The silver top cover of a desk keyboard guides 104 keys (3.5 mm stroke) and eight end hotkeys (1.2 mm), each with a 7.6 x 6 mm stem placed by the key table, over rubber domes 9.7 and 7.6 mm across where they rise from a sheet whose top is at z = 1 mm. From the switch plate (z = 0), mid-width and the home row (typist at +y), it meets a 490 x 201 mm tray rim at z = 0 with a lip inside it (1 mm high, 1.45 to 2.45 mm in from the edge), a rear trim along an arc (apex y = −79.5, radius 555 mm, centre behind), and 2.5 x 8 mm tapping screws at (−150,−9.5) (−88,−9.5) (−4,−9.5) (−180,59) (−75,66) (71,55) (184,54) (84,9.5) (±229.5,−61) (±142,−93) (±59.5,−77); rear-button rails hang at y = −71.4 from z = 11 down in three 2 mm layers, with 1.7 mm holes at x = ±8, ±21 and ±39.5 and the same screws at (±23,−76.1) (±68,−76.1), long caps use 1.6 mm levelling wires, and the space bar has two 1.4 x 4.2 mm guide blades, 36 mm either side of its stem. Cap skirts rest at z = 12 mm, keys take 10 N, a leaning hand 40 N, and 200,000 are needed yearly for indoor use.

One ABS moulding, sprayed silver, serves as cover and key frame, which saves a second large tool. The shell is 2 mm thick and its top lies at z = 13 mm, so it hides the resting skirts by 1 mm.

Keys stand in wells with 1.6 mm walls and a 2 mm floor. Each stem runs in a chimney with a 7.7 x 6.1 mm bore. Two ledges inside hold the key in, and the chimney's top is its lower stop. A bell below gives each key's dome 0.45 mm of play a side, and each hotkey's 0.7 mm.

The mould opens straight. Ledges form between its two halves, and windows under the wire hooks let steel through from below. The guides are masked, since paint would cut into their play.

Fourteen bosses take the case screws; three stand between key rows and tie down the middle of the floor. Six pegs locate the rear-button rails and four more bosses clamp them.

CAD program (CadQuery, mm):

```python
"""Upper case."""

import cadquery as cq
from math import asin, cos, dist, radians, sin, tan

U = 19.05
DRAFT, WELL_DRAFT = 0.6, 1.2
BOND = 0.4  # how far a rib, boss or stem reaches into the wall that carries it
REAR_AND_END = [(39, -114.1, 39, -109.6), (78, -111.5, 77.5, -107), (154, -101.5, 153, -96.5), (208, -88.5, 206, -82.5),
                (230, -78, 225, -72.5), (240, -62, 232.5, -58.5), (243.5, -41, 236, -40), (245, -15, 237.5, -15),
                (244, 10, 236.5, 9.5), (241, 33, 233.5, 31), (237, 50, 229.5, 44.5), (230, 60.5, 224, 50)]
PALM_REST = [(210, 66, 206, 52), (150, 68.5, 150, 52), (97, 71.5, 97, 52), (50, 76.5, 50, 54.5), (0, 81.5, 0, 59),
             (-75, 86, -75, 62), (-140, 83.5, -139, 60), (-182, 77.5, -180, 56), (-213, 69, -210, 52.5)]
OUTLINE = [(0, -115, 0, -110.5), *REAR_AND_END, *PALM_REST, *[(-x, y, -u, v) for x, y, u, v in REAR_AND_END[::-1]]]
WALL, INNER_WALL, RIB = 2, 1.6, 1
CASE_TOP = 13
CEILING = CASE_TOP - WALL
LIP_OUT = 1.45
LIP_H = 1
PLAY = 0.2
PLATE_T = 0.4
FILM_T = 0.1
SHEET_T = 0.7
SHEET_Z = 3 * FILM_T
WELL_Z = SHEET_Z + SHEET_T
WELL_FLOOR = WELL_Z + WALL
MAIN_X, NAV_X, PAD_X = -219, 75, 140.5
F_ROW_Y, F_ROW_D = -59.2, 16
BULGE_X, BULGE_Y, BULGE_R = MAIN_X + 7.5 * U, 58.8, 935  # front arc of the space row
HOLLOW_X, HOLLOW_R = 212.5, 190  # both ends curve round the pods
SIDE_BLOCKS = [(NAV_X, -2.5, 3, 2), (NAV_X, 1.5, 3, 1), (NAV_X + U, 0.5, 1, 2), (PAD_X, -2.5, 5, 5)]  # x, rear edge, columns, rows
WELL_CORNER = 1
GAP = 0.5  # from a cap, and from the well's wall, to the pitch line
ROOF_Z = 17.8
FRONT_LEAN = 2.4
REAR_LEAN = 1
TRAVEL = 3.5
HOT_TRAVEL = 1.2
STEM_DOWN = 2.5  # the stem's foot with the key pressed home
LEDGE_X = 3.25
BARB_H = 1.2
LEDGE_H = 1
LEDGE_W = 2.6
GUIDE, BELL_Z, BELL_LEAN, BELL_WALL = (7.7, 6.1), 2.3, 30, 1.2
CHIMNEY = {TRAVEL: (9.7, 8.1), HOT_TRAVEL: (10.5, 8.7)}
DOME_D = {TRAVEL: 9.2, HOT_TRAVEL: 7.6}
RING_W = 0.4
RING_PLAY = 0.3
RUNNER_X = 36
RUNNER_SLOT = (2.4, 4.4)
WIRE_D = 1.6
SPANS = {"Short stabiliser": 24, "Shift stabiliser": 40, "Space stabiliser": 96}
BAR_Y = 5.2
BAR_Z = 10
LUG_INSET = 3.2
LUG_T = 2
LUG_W = 4.4
LUG_Z = BAR_Z - WIRE_D
HOOK_W, HOOK_T, HOOK_TIP, HOOK_BACK = 2.4, 1.6, -0.4, -5
HOOK_Z = WELL_FLOOR + WIRE_D + PLAY
CRADLE_INSET, CRADLE_T, CRADLE_Z = 5.4, 1.4, BAR_Z - TRAVEL - PLAY  # a loose wire lies at this height, where its cap's forks snap over it
PAD_DIP, CRADLE_DIP = 1, 0.7  # Enter's arm lies far from its stem and dips by the wires' play, so pads and cradles stand lower there
POD_X = 225
POD_Y = -7.5
POD_TURN = 2
POD_A = 10
POD_B = 45.5
SEAM_ARC = (-79.5, -555)
TRIM_L = 303  # the trim's points end in a land at the rim
SHARED_L, SHARED_Y = 85, 1.5  # the wall beside a pod
HOT_Z = 12
RAIL_Y = -71.4
RAIL_W = 3.6
RAIL_T = 2
MEDIA_TOP, PLAYER_TOP = CEILING - RAIL_T, CEILING - 2 * RAIL_T
PEG_D = 1.6
RAIL_PEGS = [(side * x, RAIL_Y) for side in (-1, 1) for x in (8, 21, 39.5)]
RAIL_SCREW_X, RAIL_SCREW_Y, CUP_Z, CUP_T = (23, 68), -76.1, 3.3, 1.5
RAIL_SCREWS = [(side * x, RAIL_SCREW_Y) for side in (-1, 1) for x in RAIL_SCREW_X]
SCREW_L = 8
TIP_ROOM = 0.5
PILOT_D = 2.1
BOSS_D = 5.2
LOW_BOSS_TOP = 7.8
FIELD_SCREWS = [(x, -U / 2) for x in (-150, -88, -4)]
RIM_SCREWS = [(-180, 59), (-75, 66), (71, 55), (184, 54), (84, U / 2), (229.5, -61), (-229.5, -61),
              (142, -93), (-142, -93), (59.5, -77), (-59.5, -77)]
TRIM_SCREWS = [(112, -99.5), (-112, -99.5)]
F_STEM_Y = F_ROW_Y - 1.3


def arc_y(apex, radius, x):
    return apex + radius * (1 - cos(asin(x / radius)))


def cap(x, left, right, row, stem=None, turn=0, wire=None, crowned=False):
    """Stem and wire of a cap in the block that starts at x; left, right, row and stem are in pitches."""
    middle, y = x + U * (stem or (left + right) / 2), row * U
    if crowned:  # the deep caps of the space row have their stems under the middle of their tops
        rear = (row - 0.5) * U
        y = (rear + REAR_LEAN + arc_y(BULGE_Y, -BULGE_R, middle - BULGE_X) - FRONT_LEAN) / 2
    return middle, y, turn, wire


ENTER_NOTCH = MAIN_X + 13.5 * U
CAPS = {
    "Tilde key": cap(MAIN_X, -1, 1, -2, stem=0.58, turn=90),
    "Tab key": cap(MAIN_X, -1, 1.5, -1, stem=0.9),
    "Caps lock key": cap(MAIN_X, -1, 1.75, 0, stem=0.9),
    "Left shift key": cap(MAIN_X, -1, 2.25, 1, stem=1.27, wire="Short stabiliser"),
    "Right shift key": cap(MAIN_X, 12.25, 15, 1, wire="Shift stabiliser"),
    "Enter key": cap(MAIN_X, 12.75, 15, -0.5, stem=14.55, turn=-90, wire="Short stabiliser"),
    "Left control key": cap(MAIN_X, -1, 1.5, 2, stem=0.85, crowned=True),
    "Left system key": cap(MAIN_X, 1.5, 2.75, 2, crowned=True),
    "Left alt key": cap(MAIN_X, 2.75, 4, 2, crowned=True),
    "Space bar": cap(MAIN_X, 4, 9.75, 2, turn=90, crowned=True),
    "Right alt key": cap(MAIN_X, 9.75, 11, 2, crowned=True),
    "Right system key": cap(MAIN_X, 11, 12.25, 2, crowned=True),
    "Menu key": cap(MAIN_X, 12.25, 13.5, 2, crowned=True),
    "Right control key": cap(MAIN_X, 13.5, 15, 2, crowned=True),
    "Pad zero key": cap(PAD_X, 0, 2, 2, wire="Short stabiliser"),
    "Pad enter key": cap(PAD_X, 3, 5, 1.5, stem=3.45, turn=90, wire="Short stabiliser"),
    "Pad plus key": cap(PAD_X, 3, 5, -0.5, stem=3.42, turn=90, wire="Short stabiliser"),
    "Pad minus key": cap(PAD_X, 3, 5, -2, stem=3.5, turn=90),
}
ENTER_ARM_WIRE = ("Short stabiliser", ENTER_NOTCH, 0, 0)
SPACE_X, SPACE_Y = CAPS["Space bar"][:2]
WIRES = [(wire, x, y, turn) for x, y, turn, wire in CAPS.values() if wire]
WIRES += [ENTER_ARM_WIRE, ("Space stabiliser", SPACE_X, SPACE_Y + 1, 0)]
RUNNERS = [(SPACE_X + side * RUNNER_X, SPACE_Y) for side in (-1, 1)]
POD_STEMS = [(POD_X - along * sin(radians(POD_TURN)), POD_Y + along, 90 + POD_TURN) for along in (31.5, 11, -11, -31.5)]
HOTKEYS = [(side * x, y, side * turn) for side in (-1, 1) for x, y, turn in POD_STEMS]
PLAIN_RUNS = [(MAIN_X, 1, -2, 14), (MAIN_X, 1.5, -1, 12), (MAIN_X, 1.75, 0, 11), (MAIN_X, 2.25, 1, 10),
              (NAV_X, 0, -2, 3), (NAV_X, 0, -1, 3), (NAV_X, 1, 1, 1), (NAV_X, 0, 2, 3),
              *[(PAD_X, 0, row, 3) for row in (-2, -1, 0, 1)], (PAD_X, 2, 2, 1)]
F_RUNS = [(MAIN_X, 0, 1), (MAIN_X, 2, 4), (MAIN_X, 6.5, 4), (MAIN_X, 11, 4), (NAV_X, 0, 3)]
KEYS = [(x, y, turn) for x, y, turn, wire in CAPS.values()]
KEYS += [(x + (left + k + 0.5) * U, row * U, 0) for x, left, row, count in PLAIN_RUNS for k in range(count)]
KEYS += [(x + (left + k + 0.5) * U, F_STEM_Y, 0) for x, left, count in F_RUNS for k in range(count)]
STEMS = {TRAVEL: KEYS, HOT_TRAVEL: HOTKEYS}


def place(x, y, turn):
    return cq.Location((x, y, 0), (0, 0, 1), turn)


def copies(solid, places):
    """The solid at each of the places."""
    return cq.Workplane().pushPoints(places).eachpoint(lambda at: solid.moved(at))


def block(w, d, z0, z1, draft=DRAFT):
    """A block that is w x d at z0 and narrows toward z1."""
    less = 2 * abs(z1 - z0) * tan(radians(draft))
    (w0, d0), (w1, d1) = [(w, d), (w - less, d - less)][::1 if z1 > z0 else -1]
    return (
        cq.Workplane("XZ", origin=(0, 0, (z0 + z1) / 2))
        .wedge(w0, abs(z1 - z0), d0, (w0 - w1) / 2, (d0 - d1) / 2, (w0 + w1) / 2, (d0 + d1) / 2)
        .val()
    )


def peg(d, z0, z1, draft=DRAFT):
    """A peg that is d across at z0 and narrows toward z1."""
    radii = [d / 2, d / 2 - abs(z1 - z0) * tan(radians(draft))][::1 if z1 > z0 else -1]
    return cq.Solid.makeCone(*radii, abs(z1 - z0), cq.Vector(0, 0, min(z0, z1)), cq.Vector(0, 0, 1))


def contour(inset, share=0, z=0):
    """The case's outline at height z, drawn in by inset and then moved that share of the way to the flat top."""
    knots = [0.0]
    for row, following in zip(OUTLINE, OUTLINE[1:] + OUTLINE[:1]):
        knots.append(knots[-1] + dist(row[:2], following[:2]))
    rim = cq.Edge.makeSpline([cq.Vector(x, y, 0) for x, y, u, v in OUTLINE], periodic=True, parameters=knots)
    points = []
    for (x, y, u, v), knot in zip(OUTLINE, knots):
        along = rim.tangentAt(knot, mode="parameter")
        x, y = x - along.y * inset, y + along.x * inset
        points.append(cq.Vector(x + (u - x) * share, y + (v - y) * share, z))
    curve = cq.Edge.makeSpline(points, periodic=True, parameters=knots)
    stops = [*knots[::4], knots[-1]]
    return cq.Wire.assembleEdges([curve.trim(a, b) for a, b in zip(stops, stops[1:])])


def shoulder(start=3, end=84, steps=4):
    """Shares of width and height along the elliptical edge of a case half."""
    turns = [radians(start + (end - start) * k / steps) for k in range(steps + 1)]
    return [[(f(t) - f(turns[0])) / (f(turns[-1]) - f(turns[0])) for f in (cos, sin)] for t in turns]


def upper_body(wall):
    return cq.Solid.makeLoft([contour(wall, w, h * (CASE_TOP - wall)) for w, h in shoulder()])


def ledge_z(travel):
    return STEM_DOWN + travel + BARB_H


def pod_place(side):
    return place(side * POD_X, POD_Y, side * POD_TURN)


def chimney_top(travel):
    return (ROOF_Z if travel == TRAVEL else HOT_Z) - travel


def dome_seat(travel):
    return DOME_D[travel] + 2 * (RING_W + RING_PLAY)


def chimney(travel):
    """A bell over the dome, and the guide on whose top the cap lands."""
    bell, root = dome_seat(travel) + 2 * (BELL_WALL + BOND * tan(radians(BELL_LEAN))), BELL_Z - BOND
    return (
        cq.Workplane(obj=block(*CHIMNEY[travel], chimney_top(travel), root, -DRAFT))
        .union(block(bell, bell, root, ledge_z(travel), BELL_LEAN))
        .val()
    )


def chimney_bore(travel):
    """A dome's seat and the room above it, less the two ramped ledges that the barbs catch under."""
    bell, ledge = dome_seat(travel), ledge_z(travel)
    ramp = (
        cq.Workplane("XZ")
        .polyline([(LEDGE_X, ledge), (LEDGE_X + 0.7, ledge), (LEDGE_X + 0.7, ledge + LEDGE_H), (LEDGE_X, ledge + LEDGE_H / 2)])
        .close()
        .extrude(LEDGE_W / 2, both=True)
    )
    return (
        cq.Workplane(obj=block(*GUIDE, ledge, chimney_top(travel), -DRAFT))
        .union(block(*GUIDE, ledge, WELL_Z + BOND, -DRAFT))
        .union(block(bell, bell, BELL_Z, ledge, BELL_LEAN))
        .union(block(bell, bell, BELL_Z, 0, -DRAFT))
        .cut(ramp)
        .cut(ramp.mirror("YZ"))
        .val()
    )


def well_plans(grow):
    """The outlines of the key blocks, so far outside their pitch lines, and of the pods."""
    plan = (
        cq.Sketch()
        .push([(MAIN_X - U + (16 * U + grow) / 2, U / 2 - grow)])
        .rect(16 * U + grow, 6 * U)
        .push([(BULGE_X, BULGE_Y - BULGE_R)])
        .circle(BULGE_R + grow, mode="i")
    )
    for x, row, columns, rows in SIDE_BLOCKS:
        plan.push([(x + columns * U / 2, (row + rows / 2) * U)]).rect(columns * U + 2 * grow, rows * U + 2 * grow)
    plan.push([place(HOLLOW_X + HOLLOW_R, 0, 0), place(-HOLLOW_X - HOLLOW_R, 0, 180)]).circle(HOLLOW_R - grow, mode="s")
    for x, left, count in F_RUNS:
        plan.push([(x + (left + count / 2) * U, F_ROW_Y)]).rect(count * U + 2 * grow, F_ROW_D + 2 * grow)
    plan.reset().clean()
    if grow <= GAP:
        plan.vertices().fillet(WELL_CORNER).reset()
    faces = sorted(plan.faces().vals(), key=lambda face: face.Center().x + face.Center().y)
    pod = cq.Wire.makeEllipse(POD_B + grow - GAP, POD_A + grow - GAP, cq.Vector(0, 0, 0), cq.Vector(0, 0, 1), cq.Vector(0, 1, 0))
    return [*[face.outerWire() for face in faces], *[pod.moved(pod_place(side)) for side in (-1, 1)]]


def wells(wall, bottom, top):
    """The drafted wells in which keys and hotkeys stand, grown by a wall."""
    lean = (top - bottom) * tan(radians(WELL_DRAFT))
    solids = [
        cq.Solid.makeLoft([low.moved(cq.Location((0, 0, bottom))), high.moved(cq.Location((0, 0, top)))], True)
        for low, high in zip(well_plans(GAP + wall - lean), well_plans(GAP + wall))
    ]
    if wall:  # one wall serves both where a pod comes close to the keys
        shared = block(POD_A, SHARED_L, top, bottom)
        solids += [shared.moved(pod_place(side) * cq.Location((-side * POD_A / 2, SHARED_Y, 0))) for side in (-1, 1)]
    return cq.Workplane().newObject(solids)


def under_wires(y, inset=LUG_INSET, dip=0):
    return [place(*wire[1:]) * cq.Location((side * (SPANS[wire[0]] / 2 - inset), y, -dip if wire == ENTER_ARM_WIRE else 0))
            for wire in WIRES for side in (-1, 1)]


def cradle():
    """A vee that holds a stabiliser's bar in line with the forks until its cap is pressed on."""
    vee = (
        cq.Workplane()
        .box(2 * CRADLE_T, 2 * WIRE_D, 2 * WIRE_D)
        .translate((0, WIRE_D / 2, WIRE_D / 2))
        .rotate((0, 0, 0), (1, 0, 0), 45)
        .translate((0, 0, CRADLE_Z))
    )
    return cq.Workplane(obj=block(CRADLE_T, LUG_W, CRADLE_Z + PLAY, WELL_FLOOR - BOND, -DRAFT)).cut(vee).val()


def seam_cut():
    """All that lies behind the seam between upper case and trim."""
    behind = peg(-2 * SEAM_ARC[1], CASE_TOP + 1, -1, WELL_DRAFT).moved(place(0, sum(SEAM_ARC), 0))
    return cq.Workplane(obj=behind).intersect(cq.Workplane(obj=block(TRIM_L, TRIM_L, CASE_TOP + 1, -1, WELL_DRAFT)))


# shell, with the bosses round its rim
body = (
    cq.Workplane(obj=upper_body(0))
    .cut(upper_body(WALL))
    .cut(cq.Solid.extrudeLinear(contour(LIP_OUT - PLAY), [], cq.Vector(0, 0, LIP_H + PLAY)))
    .union(copies(peg(BOSS_D, -PLATE_T, CEILING + BOND, -DRAFT), RIM_SCREWS + TRIM_SCREWS))
    .cut(copies(peg(PILOT_D, -PLATE_T, CEILING - BOND), RIM_SCREWS + TRIM_SCREWS))
    .cut(seam_cut())
)

# wells
body = body.union(wells(INNER_WALL, WELL_Z, CEILING + BOND)).cut(wells(0, WELL_FLOOR, CASE_TOP + 1))

# rails and screws
body = (
    body.union(copies(peg(PEG_D, CEILING + BOND, PLAYER_TOP - RAIL_T), RAIL_PEGS))
    # beyond the top layer, ribs back the second rail
    .union(copies(block(RIB, RAIL_W + 2 * RIB, MEDIA_TOP, CEILING + BOND, -DRAFT),
                  [(side * RAIL_SCREW_X[1], RAIL_Y) for side in (-1, 1)]))
    .union(copies(peg(BOSS_D, CUP_Z + CUP_T, CEILING + BOND, -DRAFT), RAIL_SCREWS))
    .cut(copies(peg(PILOT_D, CUP_Z + CUP_T, CUP_Z + SCREW_L + TIP_ROOM), RAIL_SCREWS))
    .union(copies(peg(BOSS_D, -PLATE_T, WELL_Z + BOND, -DRAFT), FIELD_SCREWS))
    .union(copies(peg(BOSS_D, WELL_FLOOR - BOND, LOW_BOSS_TOP), FIELD_SCREWS))
    .cut(copies(peg(PILOT_D, -PLATE_T, LOW_BOSS_TOP - RIB), FIELD_SCREWS))
)

# stabilisers
body = (
    body.union(copies(block(HOOK_W, HOOK_TIP - HOOK_BACK + HOOK_T, WELL_FLOOR - BOND, HOOK_Z + HOOK_T),
                      under_wires((HOOK_BACK - HOOK_T + HOOK_TIP) / 2)))
    # the openings under the stabiliser hooks, through which the mould forms them
    .cut(copies(block(HOOK_W + 2 * PLAY, HOOK_TIP + PLAY - HOOK_BACK, 0, HOOK_Z, 0),
                under_wires((HOOK_BACK + HOOK_TIP + PLAY) / 2)))
    # the lugs land here under a hard press
    .union(copies(block(LUG_T, LUG_W, WELL_FLOOR - BOND, LUG_Z - TRAVEL - PLAY), under_wires(BAR_Y, dip=PAD_DIP)))
    .union(copies(cradle(), under_wires(BAR_Y, CRADLE_INSET, CRADLE_DIP)))
)

# runners and chimneys
body = body.union(copies(block(*[size + 2 * BELL_WALL for size in RUNNER_SLOT], chimney_top(TRAVEL), WELL_FLOOR - BOND, -DRAFT), RUNNERS))
for travel, stems in STEMS.items():
    body = body.union(copies(chimney(travel), [place(*stem) for stem in stems]))
for travel, stems in STEMS.items():
    body = body.cut(copies(chimney_bore(travel), [place(*stem) for stem in stems]))
body = body.cut(copies(block(*RUNNER_SLOT, chimney_top(TRAVEL), 0), RUNNERS))

result = body
```
